Each of the drone's four motor pods is open at its outer end. One part should close it and spread the light of the position lamps, ahead and to the sides.

Datum: centre of the pod's end face; x outward, z up. The opening lies between two 5 mm plates, with outer faces at z = ±18, and two side walls from y = ±17 to ±18.6, with ribs out to ±21. The plates have M2.5 threads, 6 mm deep, at y = ±14, z = ±15.5.

The lamp board is 33 mm wide, 24 mm high and 1.6 mm thick. It goes in from the pod's side with its lamps facing out, and may not stand proud of the end face. Some rain gets into the pod and collects on the lower plate, at z = −13; it has to run out here.

Only wind and handling load it. 160 a year, for −15 to +50 °C.

Lid and diffuser are one piece of sintered PA12, left white because thin white nylon passes and scatters light. No tool is needed for the hollow shape.

The base is 40 × 36 × 5 mm and covers the plates and the side walls. From it a rounded bulge, 22 mm wide, stands out to 19 mm, so the lamps can be seen from the side. Its front is 1.2 mm thick and its sides 1.7 mm.

The board lies in a pocket 1.8 mm deep, 0.2 mm more than its thickness, so it stays behind the end face. The recess behind is smaller, 30 × 21 mm, which leaves a ledge all round, 1.8 mm wide. The board is pressed on to it in an unbroken bead of silicone, which keeps the bulge dry. The four screw holes pass above and below the pocket.

A notch 2.5 mm wide and 1.2 mm deep runs down the back to the lower edge. It crosses the end of the lower plate, where the water collects, and lets it out.

The bulge's hollow ends at z = ±10.5, level with the recess, so that it doesn't cut the ledge. A hollow that ran on past the board to z = −13.5 would reach 0.5 mm below the top of the lower plate and be open to the pod under the board over a width of 18.6 mm, but meet the notch over only 0.3 mm. Much of the water would then miss the notch, run in and stand in front of the lamps.

CAD program (CadQuery, mm):

```python
"""Lamp cover. White diffuser and the pod's lid; the lamp board is bedded on its ledge, and a notch at the bottom drains the pod. x = 0 is the pod's end."""

import cadquery as cq

M25_CLEAR = 2.9
LAMP_BOARD = (33, 24)
LAMP_BOARD_T = 1.6
BOARD_PLAY = 0.2
POD_H = 36
MOUNT_T = 5
MOUNT_Z = (POD_H - MOUNT_T) / 2
LAMP_W, LAMP_BASE, LAMP_BULGE, LAMP_OUT, LAMP_WALL, LAMP_SCREW = 40, 5, 22, 19, 1.2, 14
LAMP_DRAIN = (1.2, (9, 11.5))


def slab(x, y, z):
    """A box between two values on each axis."""
    return (
        cq.Workplane("XY")
        .box(abs(x[1] - x[0]), abs(y[1] - y[0]), abs(z[1] - z[0]))
        .translate((sum(x) / 2, sum(y) / 2, sum(z) / 2))
    )


base = cq.Workplane("YZ").rect(LAMP_W, POD_H).extrude(LAMP_BASE).edges("|X").fillet(1.5)

bulge = (
    slab((1, LAMP_OUT), (-LAMP_BULGE / 2, LAMP_BULGE / 2), (-POD_H / 2, POD_H / 2))
    .edges("|Z and >X")
    .fillet(8)
)

# level with the recess, so that the board's ledge runs all round
hollow_w = LAMP_BULGE - 2 * LAMP_WALL - 1
hollow_h = LAMP_BOARD[1] - 3
hollow = (
    slab((0, LAMP_OUT - LAMP_WALL), (-hollow_w / 2, hollow_w / 2), (-hollow_h / 2, hollow_h / 2))
    .edges("|Z and >X")
    .fillet(7)
)

board = cq.Workplane("YZ").rect(LAMP_BOARD[0] + 0.6, LAMP_BOARD[1] + 0.6).extrude(LAMP_BOARD_T + BOARD_PLAY)
recess = cq.Workplane("YZ").rect(LAMP_BOARD[0] - 3, LAMP_BOARD[1] - 3).extrude(LAMP_BASE - LAMP_WALL)
drain = slab((0, LAMP_DRAIN[0]), LAMP_DRAIN[1], (-POD_H / 2, 0))
screws = (
    cq.Workplane("YZ")
    .rarray(2 * LAMP_SCREW, 2 * MOUNT_Z, 2, 2)
    .circle(M25_CLEAR / 2)
    .extrude(LAMP_BASE)
)

result = base.union(bulge).cut(hollow).cut(board).cut(recess).cut(drain).cut(screws)
```
